An air cylinder's front cover guides and seals its rod, and stops the outward stroke. Distances are from the body's front face, which nothing but the rod may pass.

- Body: 65 mm seat to 7.6 mm deep, then a 30° cone to the 63 mm bore. A 3 mm air hole enters the bore at 15 mm.
- Retaining ring: rear face at 6 mm, clear inside 55 mm. It must always be free to open into its groove.
- Bought parts to house: bush 20 x 23 x 10 mm; rod seal 20 x 28 x 4.5 mm, with a wiper 22.5 mm across reaching 1.2 mm ahead; O-ring 60 x 1.5 mm.
- Stroke end: the floor of the moving unit's 36 mm pocket must stop at 19 mm. Its 58 mm flange is then at 16.5 mm.
- Load: 10.1 kN forward at the stop; proof pressure 1.6 MPa.
- Quantity: 5,000 a year.

Bush, rod seal and O-ring must share one axis, so I turn the cover from 6061-T6 bar and cut their seats and the rim in one chucking.

The rim is 64.8 mm across. Its cone stops 0.3 mm short of the body's, so the cover can move back while the ring opens. Air then holds it forward against the ring.

A 35 mm boss passes through the ring and leaves 3.5 mm of wall around the seal groove. Its face is 1 mm behind the body's. The 23.5 mm mouth clears the wiper.

Behind the O-ring the cover steps down to 57 mm, which opens the air hole to the chamber. A 34 mm hub, 3 mm high, surrounds the bush and enters the moving pocket. Its end face carries the blow on about 440 mm²: 10.1 kN/440 = 23 MPa.

The model, in CadQuery:

```python
"""Rod cover, along z from its boss's face, which lies 1 mm behind the body's front face; z runs rearward.

A size that ends in _AT is measured from the body's front face.
"""

import cadquery as cq
from math import radians, tan

BORE = 63
EDGE = 0.3  # broken edges
LEAD_ANGLE = 30  # cones that lead a seal in
LEAD = 1 / tan(radians(LEAD_ANGLE))  # their length for each mm of radius
LEAD_IN = 0.5
SLIP = 0.1  # the cover's play across the bore; across the 65 mm seat it has twice this
GLAND_DEPTH, GLAND_WIDTH = 1.15, 2
SEAT_D = 65
RING_AT = 3.5
RING_THICKNESS = 2.5
CONE_AT = 7.6  # the rod cover's seat
COVER_AT = RING_AT + RING_THICKNESS
BOSS_D, BOSS_HEIGHT, BOSS_FILLET = 35, 5, 0.5
BOSS_AT = COVER_AT - BOSS_HEIGHT
MOUTH_D, MOUTH_LENGTH = 23.5, 1.5
COVER_LENGTH = 18
COVER_FLOAT = 0.3  # to its seat, so that the snap ring always opens; air holds the cover against the ring
COVER_GLAND_AT = 10
RELIEF_D = 57  # air step behind the O-ring
COVER_STEP_AT = 13.5
HUB_D, HUB_HEIGHT = 34, 3  # round the bush; the stroke ends on it
THROAT_D = 20.5  # between seal and bush
BUSH_D = 23
BUSH_SEAT = 10.2
ROD_SEAL_D = 28
ROD_SEAL_GROOVE = 4.8


def turned(line):
    """Revolves a closed line of (diameter, z) about z."""
    return (
        cq.Workplane("XZ")
        .polyline([(d / 2, z) for d, z in line])
        .close()
        .revolve(360, (0, 0, 0), (0, 1, 0))
    )


def groove(root, over, start, width):
    """The section of a square groove between two diameters."""
    return [(root, start), (over, start), (over, start + width), (root, start + width)]


FLANGE_D, PILOT_D = SEAT_D - 2 * SLIP, BORE - SLIP
COVER_CONE = CONE_AT - COVER_FLOAT - BOSS_AT + (SEAT_D - FLANGE_D) / 2 * LEAD
COVER_STEP, COVER_BACK = COVER_STEP_AT - BOSS_AT, COVER_LENGTH - HUB_HEIGHT
COVER_FRONT = [(BOSS_D - 2 * EDGE, 0), (BOSS_D, EDGE), (BOSS_D, BOSS_HEIGHT), (FLANGE_D - 2 * EDGE, BOSS_HEIGHT), (FLANGE_D, BOSS_HEIGHT + EDGE)]
COVER_RIM = [
    (FLANGE_D, COVER_CONE), (PILOT_D, COVER_CONE + (FLANGE_D - PILOT_D) / 2 * LEAD),
    (PILOT_D, COVER_STEP - EDGE), (PILOT_D - 2 * EDGE, COVER_STEP), (RELIEF_D, COVER_STEP),
    (RELIEF_D, COVER_BACK - EDGE), (RELIEF_D - 2 * EDGE, COVER_BACK), (HUB_D, COVER_BACK),
    (HUB_D, COVER_LENGTH - EDGE), (HUB_D - 2 * EDGE, COVER_LENGTH),
]
COVER_BORE = [
    (BUSH_D + 2 * LEAD_IN / LEAD, COVER_LENGTH), (BUSH_D, COVER_LENGTH - LEAD_IN), (BUSH_D, COVER_LENGTH - BUSH_SEAT),
    (THROAT_D, COVER_LENGTH - BUSH_SEAT), (THROAT_D, MOUTH_LENGTH + ROD_SEAL_GROOVE),
]
COVER_MOUTH = [(MOUTH_D, MOUTH_LENGTH + ROD_SEAL_GROOVE), (MOUTH_D, EDGE), (MOUTH_D + 2 * EDGE, 0)]

cover = turned([*COVER_FRONT, *COVER_RIM, *COVER_BORE, *COVER_MOUTH])
boss_root = (
    cover.edges("%CIRCLE")
    .filter(lambda e: abs(e.Center().z - BOSS_HEIGHT) < 1e-4)
    .sort(lambda e: e.radius())
    .first()
)
cover = (
    boss_root.fillet(BOSS_FILLET)
    .cut(turned(groove(BORE - 2 * GLAND_DEPTH, BORE, COVER_GLAND_AT - BOSS_AT, GLAND_WIDTH)))
    .cut(turned(groove(THROAT_D, ROD_SEAL_D, MOUTH_LENGTH, ROD_SEAL_GROOVE)))
)

result = cover
```
